The front of a robot's head needs closing, and the same piece should keep the sensor board from moving. Annual need: 10,000.

Datum is the centre of the housing's front rim, which is 47.8 x 31.8 mm with 3 mm corners; do not overhang it.
- The board's front face lies 1.5 mm behind the rim. On it stand two round ultrasonic cans, 16.0 mm across, at 11.7 mm left and right. They stick out forward and must not be touched. The board is 1.6 mm thick, rests on the mouths of the four sockets below and is cut away over each, in a notch 4.6 mm wide at the lower two and by the whole corner at the upper two, so that they stay open to the front.
- Four screws, 2.2 mm tapping, come from behind at (±18.6, 10.8) and (±10, -10.8). The housing has a round socket 4.6 mm across at each, with its floor 5.6 mm behind the rim. The screws stand 5.0 mm out of that floor, the last 1.8 mm tapered.

A child may pull the front forward with 50 N. No screw should show from the front.

One ABS moulding does both jobs: a plate 47.0 x 31.0 x 1.5 mm, set 0.4 mm inside the rim all round so that scatter never makes it overhang.

The opening is three overlapping circles. Those round the cans are 16.8 mm, leaving 0.4 mm of air; the middle one is 23 mm. A collar 1 mm wide follows the opening's edge and reaches 1.2 mm back. Four pointed pips on its end, 0.8 mm across and 0.6 mm high, hold the board, so no clips or extra screws are needed for it. A plain collar 1.5 mm long would only touch, because the bosses reach their floors at the same depth: a board 10% under its 1.6 mm would be left 0.16 mm loose, and one 10% over would hold the plate off the rim. The pips reach 1.8 mm back and crush by 0.14 to 0.46 mm as the screws are driven; the collar itself stays 0.14 mm off the thickest board. They stand at least 0.4 mm clear of the board's notches, close to the sockets that carry it, so that they don't bend it.

Four bosses, 4.4 mm across and 5.6 mm long, fill the housing's sockets. Their 1.7 mm pilot holes are blind, so the front stays clean. With 50 N shared by four screws, each holds 12.5 N on 3.2 mm of full thread, about 0.6 MPa of shear in the plastic. A pip crushed by 0.46 mm is flattened over 0.3 mm² and pushes back with about 15 N at 50 MPa; even added in full to each screw, that makes only 1.2 MPa.

Injection moulded, parted at the plate's back, with bosses, collar and pips in the core. The front has a 0.4 mm recess inside a 2 mm rim, and its outer edge is rounded 0.4 mm.

The model, in FreeCAD:

```python
"""Face plate."""

import math

import FreeCAD as App
import Part
from FreeCAD import Vector

DRAFT = 0.6
HEAD_WIDE = 47.8
HEAD_HIGH = 31.8
HEAD_DEEP = 17.4
HEAD_CORNER = 3
FACE_THICK, FACE_INSET, FACE_RIM, FACE_RECESS = 1.5, 0.4, 2, 0.4
FACE_LOBE, FACE_EYE, FACE_COLLAR = 23, 16.8, 1
COLLAR_GAP = 0.3  # from the collar's end to the board
PIP, PIP_HIGH = 0.8, 0.6
PIPS = [(-16.4, 7.6), (16.4, 7.6), (-12.6, -8.9), (12.6, -8.9)]  # on the collar, clear of the board's notches
EYES = 23.4
SENSOR_AT = 15.9
SCREWS = [(-18.6, 10.8), (18.6, 10.8), (-10, -10.8), (10, -10.8)]
POST_FLOOR = 1.5
SCREW_SEAT = 10.3
BOSS = 4.4
PILOT = 1.7
LOBES = [(0, FACE_LOBE), (-EYES / 2, FACE_EYE), (EYES / 2, FACE_EYE)]


def rounded_rectangle(wide, high, radius, z):
    x, y = wide / 2, high / 2
    r = radius
    k = r * (1 - math.sqrt(0.5))

    def line(a, b):
        return Part.LineSegment(Vector(*a, z), Vector(*b, z)).toShape()

    def arc(a, b, c):
        return Part.Arc(Vector(*a, z), Vector(*b, z), Vector(*c, z)).toShape()

    return Part.Wire([
        line((-x + r, -y), (x - r, -y)),
        arc((x - r, -y), (x - k, -y + k), (x, -y + r)),
        line((x, -y + r), (x, y - r)),
        arc((x, y - r), (x - k, y - k), (x - r, y)),
        line((x - r, y), (-x + r, y)),
        arc((-x + r, y), (-x + k, y - k), (-x, y - r)),
        line((-x, y - r), (-x, -y + r)),
        arc((-x, -y + r), (-x + k, -y + k), (-x + r, -y)),
    ])


def tapered_block(wide, high, radius, z, height, taper):
    """Rounded block from z to z + height, narrowing by the taper angle."""
    inset = abs(height) * math.tan(math.radians(taper))
    start = rounded_rectangle(wide, high, radius, z)
    end = rounded_rectangle(wide - 2 * inset, high - 2 * inset, radius - inset, z + height)
    return Part.makeLoft([start, end], True, True)


# z = 0 lies on the rim of the shell
boss_long = HEAD_DEEP - SCREW_SEAT - POST_FLOOR
collar_long = HEAD_DEEP - SENSOR_AT - COLLAR_GAP

plate = tapered_block(HEAD_WIDE - 2 * FACE_INSET, HEAD_HIGH - 2 * FACE_INSET, HEAD_CORNER - FACE_INSET,
                      0, FACE_THICK, DRAFT)
plate = plate.makeFillet(0.4, [e for e in plate.Edges if e.CenterOfMass.z > FACE_THICK - 0.001])

recess = tapered_block(HEAD_WIDE - 2 * (FACE_INSET + FACE_RIM), HEAD_HIGH - 2 * (FACE_INSET + FACE_RIM), 1,
                       FACE_THICK, -FACE_RECESS, 45)
plate = plate.cut(recess)

for x, d in LOBES:  # a collar round the opening ends short of the board
    collar = Part.makeCone(d / 2 + FACE_COLLAR, d / 2 + FACE_COLLAR + 0.05, collar_long, Vector(x, 0, -collar_long))
    plate = plate.fuse(collar).removeSplitter()

for x, y in PIPS:  # they crush on the board and hold it down
    pip = Part.makeCone(0, PIP / 2, PIP_HIGH, Vector(x, y, -collar_long - PIP_HIGH))
    plate = plate.fuse(pip)

for x, y in SCREWS:
    boss = Part.makeCone(BOSS / 2 - 0.1, BOSS / 2, boss_long, Vector(x, y, -boss_long))
    plate = plate.fuse(boss)
plate = plate.removeSplitter()
for x, y in SCREWS:
    pilot = Part.makeCone(PILOT / 2, PILOT / 2 - 0.06, boss_long, Vector(x, y, -boss_long))
    plate = plate.cut(pilot)

for x, d in LOBES:
    opening = Part.makeCone(d / 2 - 0.03, d / 2 + 0.03, 2 * FACE_THICK, Vector(x, 0, -FACE_THICK))
    plate = plate.cut(opening)

result = plate.removeSplitter()
Part.show(result)
```
